- Carries one leg of a small walking robot on its crank; the leg turns on it at up to 90 rpm.
- Datum: the robot's mid-plane, measured outward along the pin.
- Crank disc, acetal: blind seat of 1.95 mm bore from 18.5 to 24.0. The pin must stay put in it for good.
- Leg, ABS: bore of 2.15 mm from 39.1 to 45.6.
- Soft collars, 1.9 mm bore, grip the pin from 35.0 to 38.8 and from 45.9 to 49.7; pupils push them on by hand.
- Load: a child's 20 N push along the leg, square to the pin, without lasting bend.
- Room: nothing may stand out beyond 50.
- Dry indoor use; bare ends must not cut fingers.
- 100,000 a year.

Bore sizes ask for a 2 mm pin, so strength has to come from the steel. The push acts at the middle of the leg, 42.35 − 24.0 = 18.35 mm from the seat's mouth: 20 × 18.35 / 0.785 = 470 MPa. A soft pin would bend. I take 23MnB4 bolt steel, hardened to 36 HRC, then tumbled and nickel plated.

Apart from its knurl, the form is a plain cylinder, 31.5 mm long, from the bottom of the seat to 50.0, just past the outer collar. Both ends have 0.3 mm chamfers, which start the press fit, help the collars on and take off the sharp edge.

A header cuts and points such pins far faster than a lathe, which matters at 100,000 a year. A knurl is rolled over the seat's length before hardening, to bite into the acetal. The rest stays smooth for the leg. A smooth pin would be only 0.05 mm thicker than its seat's bore, a grip that acetal loses as it creeps. So the knurl measures 2.15 mm over its crests, 0.2 mm more than the bore, from 0.5 to 5.2 mm from the inner end. Its grooves leave a core of 1.79 mm, in which the push makes at most 20 × 18.65 / 0.563 = 660 MPa; steel of this hardness yields only above 900 MPa.

The part in FreeCAD (millimetres):

```python
"""Crank pin, knurled where it sits in the disc. z = 0 is its inner end, 18.5 mm from the robot's mid-plane; z runs outward."""

import FreeCAD as App
import Part
from FreeCAD import Vector

SHAFT_D = 2
SHAFT_CHAMFER = 0.3
CRANK_PIN_L = 31.5
KNURL_D = 2.15  # over its crests
KNURL_FROM, KNURL_TO = 0.5, 5.2  # within the seat
KNURL_GROOVES, KNURL_DEPTH = 16, 0.18  # rolling raises the crests from the grooves' metal
length = CRANK_PIN_L

wire = Part.makeCylinder(SHAFT_D / 2, length)
wire = wire.makeChamfer(SHAFT_CHAMFER, [e for e in wire.Edges if isinstance(e.Curve, Part.Circle)])
knurl = Part.makeCylinder(KNURL_D / 2, KNURL_TO - KNURL_FROM, Vector(0, 0, KNURL_FROM))
wire = wire.fuse(knurl).removeSplitter()

r = KNURL_D / 2
profile = Part.makePolygon([
    Vector(r + KNURL_DEPTH, 0, KNURL_FROM),
    Vector(r, KNURL_DEPTH, KNURL_FROM),
    Vector(r - KNURL_DEPTH, 0, KNURL_FROM),
    Vector(r, -KNURL_DEPTH, KNURL_FROM),
    Vector(r + KNURL_DEPTH, 0, KNURL_FROM),
])
groove = Part.Face(profile).extrude(Vector(0, 0, KNURL_TO - KNURL_FROM))
grooves = [
    groove.rotated(Vector(0, 0, 0), Vector(0, 0, 1), i * 360 / KNURL_GROOVES)
    for i in range(KNURL_GROOVES)
]
wire = wire.cut(grooves).removeSplitter()

result = wire
Part.show(result)
```
